Cooling air for the front of a scroll pump comes from this fan, which also balances half of the pump's orbiting mass. Heights are measured forwards from its seat on the shaft.

- Shaft: 15 mm, with a 5 mm key. A 21 mm washer and an M6 screw clamp the fan; the shaft ends at 23 mm.
- Rotation: 1,425 rpm, anticlockwise seen from the front.
- Air arrives through a hole of 62 mm radius in a fixed plate whose front face is at height 0. It leaves outwards, then forwards through slots in a cover.
- Cover: inside face at 35 mm in the middle, sloping to 32 mm at its inside radius of 112.5 mm.
- Balance: about 7 kg·mm, directly opposite the key.
- Air up to 40 °C, continuous running.
- Quantity: 1,500 a year.

One casting can do both jobs if the balance weight is part of the disc. A356 from a gravity die is dense enough for that and stiff enough to be clamped on the shaft, and the die pays at this volume.

Twelve blades, 4 mm thick and 14 mm high, run from about 39 to 84 mm radius. They start inside the 62 mm air hole and sweep back against the rotation. Their edges clear the fixed plate by 2.5 mm.

The weight is a 7.5 mm thick half ring on the front of the 4 mm disc, from 39 to 84.5 mm radius. It gives about 7.2 kg·mm opposite the keyway and stays 5 mm from the sloping cover.

The hub is 25 mm long, 2 mm beyond the shaft's end, so the washer clamps the fan and not the shaft. Blades and weight have 2° of draft, and the keyway runs right through for broaching.

The part in OpenSCAD (millimetres):

```openscad
// Front fan. z = 0 is its seat on the shaft and z runs forwards; the keyway is at +x.

$fn = 96;
eps = 0.01;

DRAFT = 2;
FAN_SEAT_D = 15;
KEY_W = 5;
KEY_IN_HUB = 2.3;
FAN_R = 85;
FAN_HUB = 25;
BLADE_H = 14;
BLADE_W = 4;
DISC_T = 4;
WEIGHT_R = 39;
WEIGHT_T = 7.5;
WEIGHT_HALF = 88;    // half angle of the balance weight
WEIGHT_CORNER = 3;
DISC_Z = 16.5;       // front fan
COUPLING_R = 27.5;

face = DISC_Z;
back = face + DISC_T;

function polar(r, angle) = [r * cos(angle), r * sin(angle)];

function narrowed(h) = h * tan(DRAFT);

// Centre of the circle through three points
function arc_centre(a, b, c) =
    let (d = 2 * (a[0] * (b[1] - c[1]) + b[0] * (c[1] - a[1]) + c[0] * (a[1] - b[1])))
    [(a * a * (b[1] - c[1]) + b * b * (c[1] - a[1]) + c * c * (a[1] - b[1])) / d,
     (a * a * (c[0] - b[0]) + b * b * (a[0] - c[0]) + c * c * (b[0] - a[0])) / d];

// A disc of radius r at z = 0, narrowing by the draft up to h
module raised_disc(r, h) {
    translate([0, 0, -eps])
        cylinder(h = h + eps, r1 = r + narrowed(eps), r2 = r - narrowed(h));
}

// An arc-shaped wall from r0 to r1 at z = 0, narrowing by the draft up to h
module raised_arc(r0, r1, h, angle) {
    rotate_extrude(angle = angle, $fn = 360)
        polygon([
            [r0 - narrowed(eps), -eps],
            [r1 + narrowed(eps), -eps],
            [r1 - narrowed(h), h],
            [r0 + narrowed(h), h]
        ]);
}

// Swept blade with round ends, standing on z = 0
module blade() {
    root = polar(41, 0);
    tip = polar(82, -28);
    c = arc_centre(root, polar(62, -18), tip);
    r = norm(root - c);
    a0 = atan2(tip[1] - c[1], tip[0] - c[0]);
    a1 = atan2(root[1] - c[1], root[0] - c[0]);

    translate(c) {
        rotate(a0) raised_arc(r - BLADE_W / 2, r + BLADE_W / 2, BLADE_H, a1 - a0);
        for (a = [a0, a1])
            rotate(a) translate([r, 0]) raised_disc(BLADE_W / 2, BLADE_H);
    }
}

// Balance weight around +x, with rounded corners, standing on z = 0
module weight() {
    r0 = WEIGHT_R;
    r1 = FAN_R - 0.5;
    // centres of the corner rounds
    c0 = r0 + WEIGHT_CORNER;
    c1 = r1 - WEIGHT_CORNER;
    a0 = WEIGHT_HALF - asin(WEIGHT_CORNER / c0);
    a1 = WEIGHT_HALF - asin(WEIGHT_CORNER / c1);

    rotate(-a0) raised_arc(r0, r1, WEIGHT_T, 2 * a0);
    for (side = [-1, 1])
        hull()
            for (p = [[c0, a0], [c1, a0], [c1, a1]])
                rotate(side * p[1]) translate([p[0], 0])
                    raised_disc(WEIGHT_CORNER, WEIGHT_T);
}

// Disc, twelve swept blades and the balance weight opposite the keyway
module fan_blank() {
    rotate_extrude($fn = 180)
        polygon([
            [0, 0], [13, 0], [13.5, 8], [16, 11], [17, face],
            [FAN_R - 0.2, face], [FAN_R, back], [0, back]
        ]);
    for (a = [0 : 30 : 330])
        rotate(a) translate([0, 0, face]) mirror([0, 0, 1]) blade();
    translate([0, 0, back]) {
        rotate(180) weight();
        raised_disc(COUPLING_R + 2, FAN_HUB - back, $fn = 180);
    }
}

module keyed_bore(d, key_w, key_h, height) {
    translate([0, 0, -eps])
        linear_extrude(height + 2 * eps) {
            circle(d = d);
            translate([d / 4 + key_h, 0]) square([d / 2, key_w], center = true);
        }
}

difference() {
    fan_blank();
    keyed_bore(FAN_SEAT_D, KEY_W, KEY_IN_HUB, FAN_HUB);
}
```
